- Job: carry one video antenna at the side of a drone's body, clear of the plates.
- Datum: midway between two posts, on the lower plate's top face. The posts are 5.5 mm in diameter and 28 mm apart along the body; the upper plate lies 32 mm above the lower.
- The antenna screws to an SMA bulkhead jack: 6.35 mm thread, 8 mm hexagon behind the panel, nut in front. The panel's face is centred 6.5 mm outboard and 20 mm up, and looks outboard, 33 degrees above horizontal.
- The jack's coax leaves inboard, between the plates.
- Antenna: 12 g, 200 mm long. At 6 g that is 0.7 N, at most 0.14 N m.
- 80 a year, for both sides of the aircraft.

An inclined panel has to hang between two upright posts. I join two sleeves, 9 mm outside and 5.8 mm inside, by a 3 mm wall, and set a 14 mm square boss into it at 33 degrees. The sleeves are as tall as the gap between the plates, so the plates hold the bracket and it needs no screws.

The boss has a 6.5 mm hole for the jack. A hexagonal bore from behind, 8.3 mm over its flats, leaves a 3 mm panel for the nut to clamp and keeps the jack's 8 mm hexagon from turning. A round 10 mm bore would take the hexagon too, which is 9.2 mm over its corners, but the jack would turn in it, and the 1 mm beside its flats is too little for a spanner: tightening the nut or the antenna could spin the jack and twist its coax. Behind the wall everything between the sleeves is cut away for the coax.

The part is symmetrical fore and aft, so turned round it serves the other side. PA12 printing makes the slanted boss and its bores in one go, and is strong enough for 0.14 N m.

CAD program (FreeCAD, mm):

```python
"""Antenna bracket."""

import FreeCAD as App
import Part
from FreeCAD import Vector

PLATE = 3
GAP = 32
FOOT_HIGH = 27
FLOOR = FOOT_HIGH + PLATE
STANDOFF_D = 5.5
SIDE_POST_X = 45.5
SIDE_POST_Y = (-4, 24)
ANTENNA_SEAT = (52, sum(SIDE_POST_Y) / 2, 50)
ANTENNA_RISE = 33


def block(x0, x1, y0, y1, z0, z1):
    return Part.makeBox(x1 - x0, y1 - y0, z1 - z0, Vector(x0, y0, z0))


def slab(x0, x1, y0, y1, z0, z1, corner):
    box = block(x0, x1, y0, y1, z0, z1)
    upright = [e for e in box.Edges if e.BoundBox.ZLength > (z1 - z0) / 2]
    return box.makeFillet(corner, upright)


def hexagon(flats, z0, z1):
    """Two of its corners lie on the plane's x axis."""
    r = flats / 3 ** 0.5
    corners = [(r, 0), (r / 2, flats / 2), (-r / 2, flats / 2), (-r, 0), (-r / 2, -flats / 2), (r / 2, -flats / 2)]
    points = [Vector(x, y, z0) for x, y in corners]
    face = Part.Face(Part.makePolygon(points + points[:1]))
    return face.extrude(Vector(0, 0, z1 - z0))


def over_standoffs(part, points):
    """Sleeves that slip over standoffs and fill the height between the plates."""
    for x, y in points:
        part = part.fuse(Part.makeCylinder(9 / 2, GAP, Vector(x, y, 0)))
        part = part.cut(Part.makeCylinder((STANDOFF_D + 0.3) / 2, GAP, Vector(x, y, 0)))
    return part


ANTENNA_PLANE = App.Placement(
    Vector(ANTENNA_SEAT[0] - SIDE_POST_X, 0, ANTENNA_SEAT[2] - FLOOR),
    App.Rotation(Vector(0, 1, 0), 90 - ANTENNA_RISE),
).toMatrix()

half = (SIDE_POST_Y[1] - SIDE_POST_Y[0]) / 2
bracket = block(0, 3, -half, half, 0, GAP)
bracket = bracket.fuse(slab(-7, 7, -7, 7, -9, 0, 3).transformed(ANTENNA_PLANE))
bracket = bracket.cut(block(-10, 0, -8, 8, 0, GAP))
sma_hole = Part.makeCylinder(6.5 / 2, 30, Vector(0, 0, -20))  # SMA bulkhead hole
bracket = bracket.cut(sma_hole.transformed(ANTENNA_PLANE))
jack_seat = hexagon(8.3, -23, -3)  # keeps the jack's 8 mm hexagon from turning
bracket = bracket.cut(jack_seat.transformed(ANTENNA_PLANE))
bracket = over_standoffs(bracket, [(0, half), (0, -half)])

result = bracket.removeSplitter()
Part.show(result)
```
